Two of these discs meet face to face in a 36 kV vacuum interrupter, close at 1.1 m/s and are pressed together with up to 2,360 N. They must interrupt 18.4 kA without welding, and lose up to 1.5 mm each by wear. The back face is the datum: it sits on a copper rim, 56 mm outside and 40 mm inside, cut through by six evenly spaced slots to which the disc's own are clocked for brazing, and on a steel flange 28 mm across, whose hollow spigot, 7.92 mm in diameter, stands 2 mm into the disc and vents a room behind it. A magnetic field along the axis spreads the arc, and eddy currents in the disc would weaken it. With the contacts open, the edge sees 170 kV impulse across 15 mm. A year's output takes 24,000.

Copper-chromium resists welding and wears slowly in a vacuum arc. It is pressed and sintered as a blank with turning stock, which wastes little of a costly powder; turning and slotting finish it.

The disc is 56 mm across, to match the rim, and 5 mm thick. After 1.5 mm of wear, 3.5 mm remains, still above the 2 mm spigot. The 8 mm hole goes through, so the room behind stays vented.

Six radial slots, 2 mm wide, run from 11 mm off the axis to the edge and break up the eddy currents. The face is flat out to 40 mm and then falls 0.5 mm to the rim, so the discs touch in the middle and not at the edge. A 2 mm radius there lowers the field.

The model, in build123d:

```python
"""Contact disc."""

from build123d import *

EDGE = 0.5
CONTACT_D = 56
SLOTS = 6
DISC_T, DISC_R, DISC_BORE, DISC_LAND_D, DISC_DROP = 5, 2, 8, 40, 0.5
DISC_SLOT_W = 2
DISC_SLOT_ROOT = 11


def corners(sketch, *points):
    """The corners of a sketch at these points."""
    return [sketch.vertices().sort_by_distance((x, y, 0))[0] for x, y in points]


r, edge = DISC_BORE / 2, (CONTACT_D / 2, DISC_T - DISC_DROP)
with BuildPart() as disc:
    with BuildSketch(Plane.XZ) as section:
        Polygon((r, 0), (CONTACT_D / 2, 0), edge, (DISC_LAND_D / 2, DISC_T), (r + EDGE, DISC_T), (r, DISC_T - EDGE), align=None)
        fillet(corners(section, edge), DISC_R)
    revolve()
    with BuildSketch(), PolarLocations(CONTACT_D / 2, SLOTS):
        SlotOverall(CONTACT_D - 2 * DISC_SLOT_ROOT, DISC_SLOT_W)
    extrude(amount=DISC_T, mode=Mode.SUBTRACT)

result = disc.part
```
